- Shows an installer which wire colour goes in which slot, on the side of a data jack.
- Seat: a side face 18.4 mm long and 10.5 mm high, flat but for a lower edge rounded by 0.5 mm, made up of a moulded tray wall and, at its rear end, the edge of a second moulding almost flush with it.
- The tray wall has a catch window, 2.4 x 1.5 mm, which the part should cover. Measured from the face's front lower corner, the window spans 13.3 to 15.7 mm along and 7.9 to 9.4 mm up.
- The next jack in a panel is about 2 mm away.
- Indoor use, -10 to 60 °C, handled with fingers during wiring.
- Two on each jack: 4,000,000 a year.

Colour codes need print, and print needs a flat, cheap carrier: adhesive PET film, 0.1 mm thick, cut on a steel-rule die. At that thickness it takes almost nothing from the 2 mm between jacks.

I make it 17 x 9.0 mm. That nearly fills the seat, which gives the print the most room and covers the catch window, yet leaves 1.4 mm of length for placing it. In height, 9.8 mm would just fit the flat above the rounded edge, and that is too tight: 10.5 - 0.5 - 9.8 leaves 0.2 mm, or 0.1 mm each way, which is finer than labels are placed. Many would ride onto the rounding or stand past the wall's top, where a finger lifts them. At 9.0 mm, centred on the flat, the label has 0.5 mm each way and still covers the window, even at its lowest. The corners are rounded to 0.5 mm, since a sharp corner is the first to lift under a finger.

The model, in CadQuery:

```python
"""Label. Origin: the middle of its glued face, not the seat's corner; X runs along the jack, Y up its side."""

import cadquery as cq

LABEL_L = 17.0
LABEL_H = 9.0
LABEL_T = 0.1
LABEL_R = 0.5

result = (
    cq.Workplane("XY")
    .rect(LABEL_L, LABEL_H)
    .extrude(LABEL_T)
    .edges("|Z")
    .fillet(LABEL_R)
)
```
